- Closes the outer end of a drone's arm and holds its position light.
- Datum: the tube's end face, z outward.
- Tube: 40 mm outside, 37 inside; the part is glued in.
- Lamp board: a ring 37 outside, 11.4 bore, 1.6 thick, back face at z = 2. It turns up to 1.8 W into heat, mostly behind a closed lens.
- Lens: a plastic cup with a hole of about 11.5 in its middle and its outer face at z = 13. A post inside it presses on the board. An M6 screw with a washer draws it down on the axis.
- A 3 mm lead reaches the board from inside the tube, 12 mm off the axis.
- Vibration, spray, and knocks when the arm is folded.
- 3,600 a year.

The heat should go into the arm, so the part is metal and touches both board and tube. Everything except the lead's hole is round about one axis, which makes it a turned part, from 6061-T6 bar.

A flange 40 mm wide and 2 mm thick covers the tube's end and backs the board. Behind it a spigot of 36.9 reaches 6 mm into the tube, with 0.05 mm all round for glue. The spigot is hollowed to 32 mm, which leaves a 3 mm web and little weight at the arm's tip.

A boss of 11 mm centres the board and is tapped M6 right through. The washer has to bear on the lens, so that one screw clamps lens and board together; too long a boss stops the washer and leaves both loose. So the boss ends at 12.5, 0.5 below the lens's face. Ending at 12.9 it would be too long: a 1.6 mm board may be 10% or 0.16 thin, which would put that face 0.06 below the boss. With 0.1 more for the lens's post and 0.1 for the boss itself, the errors add up to 0.36, and the washer still clears the boss by 0.14.

The lead's hole is 7 mm, drilled in a jig 12 mm off the axis.

The part in CadQuery (millimetres):

```python
"""Lamp carrier. Plugs the tube and cools the lamps"""

import cadquery as cq

ARM_D, ARM_WALL = 40, 1.5
LENS_TOP = 13
CARRIER_T = 2
CARRIER_BOSS_D = 11
LAMP_LEAD_Y = 12

CARRIER_BOSS_TOP = LENS_TOP - 0.5  # the washer clears the boss even when a thin board lets the lens sink
CARRIER_OUTSIDE = [
    (CARRIER_BOSS_D / 2 - 0.5, CARRIER_BOSS_TOP),
    (CARRIER_BOSS_D / 2, CARRIER_BOSS_TOP - 0.5),
    (CARRIER_BOSS_D / 2, CARRIER_T),
    (ARM_D / 2, CARRIER_T),
    (ARM_D / 2, 0),
    (ARM_D / 2 - ARM_WALL - 0.05, 0),
    (ARM_D / 2 - ARM_WALL - 0.05, -5.5),
    (ARM_D / 2 - ARM_WALL - 0.55, -6),
]
CARRIER_RECESS_D, CARRIER_WEB = 32, -1

carrier = (
    cq.Workplane("XZ")
    .polyline([
        (0, CARRIER_BOSS_TOP),
        *CARRIER_OUTSIDE,
        (CARRIER_RECESS_D / 2, -6),
        (CARRIER_RECESS_D / 2, CARRIER_WEB),
        (0, CARRIER_WEB),
    ])
    .close()
    .revolve(360, (0, 0, 0), (0, 1, 0))
    .faces(">Z").workplane(origin=(0, 0, 0))
    .hole(6)
    .faces(">Z").workplane(origin=(0, LAMP_LEAD_Y, 0))
    .hole(7)
)

result = carrier
```
